An upright camera mast folds by hand through 90° at a hinge, and this is the hinge's fixed half. The mast is a 60 × 30 mm slot profile cut in two; the cut is the height datum, and the wide face on the folding side is the depth datum. The pin is an M8 screw, level with the cut and 10 mm in front of the face, held by two plates on the upper mast with inner faces 60 mm apart.

The lower mast has slots for M6 nuts 15 mm to each side of its middle. Folded, the upper mast's face lies 10 mm above the cut. A sideways push on the mast can pull 2.3 kN upward at one end of the pin. One is needed a year.

The folding mast sets the knuckle's size. Upright, the upper mast is 10 mm behind the pin; folded, it is 10 mm above it. An 18 mm knuckle therefore clears it, by about 0.7 mm upright and 1 mm folded.

Around the 8.1 mm bore about 5 mm of metal remains. The 8 mm leaf below is weaker: if only the last 20 mm of its width takes the 2.3 kN, 6 mm off its middle, it bears 2,300 × 6 / 213 + 2,300 / 160 = 79 MPa, which 6061-T6 stands well.

The leaf is 59.6 mm wide, so it guides the two plates with 0.2 mm each side. Below the knuckle it is 8 mm thick and lies flat on the mast, held by four countersunk M6 screws at 30 and 78 mm below the pin. That spacing resists tilting. Along the slots only friction holds the leaf, so the 2.3 kN pull is to be tested.

All of this is one outline with a constant width, so it is milled from 6061 standing on its side, and the screw holes follow in a jig.

CAD program (build123d, mm):

```python
"""Hinge leaf."""

from functools import cache
from build123d import *

X, Y, Z = Vector(1, 0, 0), Vector(0, 1, 0), Vector(0, 0, 1)
CUT = Mode.SUBTRACT
CLEAR = {2: 2.4, 3: 3.4, 4: 4.5, 5: 5.5, 6: 6.6, 8: 9, 10: 11, 12: 13.5}
PROFILE = 30
SLOTS = (-PROFILE / 2, PROFILE / 2)
HINGE_Y, KNUCKLE_D, LEAF_T, LEAF_SCREWS = -10, 18, 8, (-30, -78)


def aim(point, z_dir, x_dir=None):
    """The place whose z axis points along z_dir."""
    return Plane(Vector(point), x_dir=x_dir, z_dir=z_dir).location


def about(half, middle=0):
    return middle - half, middle + half


def outline(points, plane=Plane.XY):
    """A sketch through corners (u, v), or (u, v, radius) where they are round."""
    with BuildSketch(plane) as sketch:
        Polygon(*[p[:2] for p in points], align=None)
        for u, v, r in (p for p in points if len(p) == 3 and p[2]):
            fillet(sketch.vertices().sort_by_distance((u, v, 0))[0], r)
    return sketch.sketch


def slab(points, along, span, mode=Mode.ADD):
    """Extrudes an outline over a span of an axis; its corners are (y, z), (x, z) or (x, y)."""
    plane = {"x": Plane.YZ.offset(span[0]), "y": Plane.XZ.offset(-span[0]), "z": Plane.XY.offset(span[0])}[along]
    extrude(outline(points, plane), span[1] - span[0], dir={"x": X, "y": Y, "z": Z}[along], mode=mode)


def rods(d, points, along, length, mode=Mode.ADD):
    with Locations(*[aim(p, along) for p in points]):
        Cylinder(d / 2, length, align=(Align.CENTER, Align.CENTER, Align.MIN), mode=mode)


def holes(d, points, along, depth):
    rods(d, points, along, depth, CUT)


HEADS = {"ISO4762": {2: (3.8, 2), 3: (5.5, 3), 4: (7, 4), 5: (8.5, 5), 6: (10, 6), 8: (13, 8), 10: (16, 10)},
         "ISO7380": {3: (5.7, 1.65), 4: (7.6, 2.2), 5: (9.5, 2.75), 6: (10.5, 3.3)},
         "ISO10642": {3: (6.72, 1.86), 4: (8.96, 2.48), 6: (13.44, 3.72)},
         "ISO4017": {6: (10, 4), 8: (13, 5.3), 10: (16, 6.4), 12: (18, 7.5)}}


@cache
def make_hinge_leaf():
    """z = 0 is the height of the hinge pin."""
    r, foot = KNUCKLE_D / 2, LEAF_SCREWS[1] - 15
    with BuildPart() as leaf:
        slab([(0, foot), (0, -20), (HINGE_Y + r, r, r - 0.5), (HINGE_Y - r, r, r - 0.5), (HINGE_Y - r, 1 - r, r - 1), (-LEAF_T, -14, r), (-LEAF_T, foot)], "x", about(PROFILE - 0.2))
        holes(8.1, [(-PROFILE, HINGE_Y, 0)], X, 2 * PROFILE)
        with Locations(*[aim((x, -LEAF_T, z), -Y) for x in SLOTS for z in LEAF_SCREWS]):
            CounterSinkHole(CLEAR[6] / 2, HEADS["ISO10642"][6][0] / 2, LEAF_T, 90)
    return leaf.part


result = make_hinge_leaf()
```
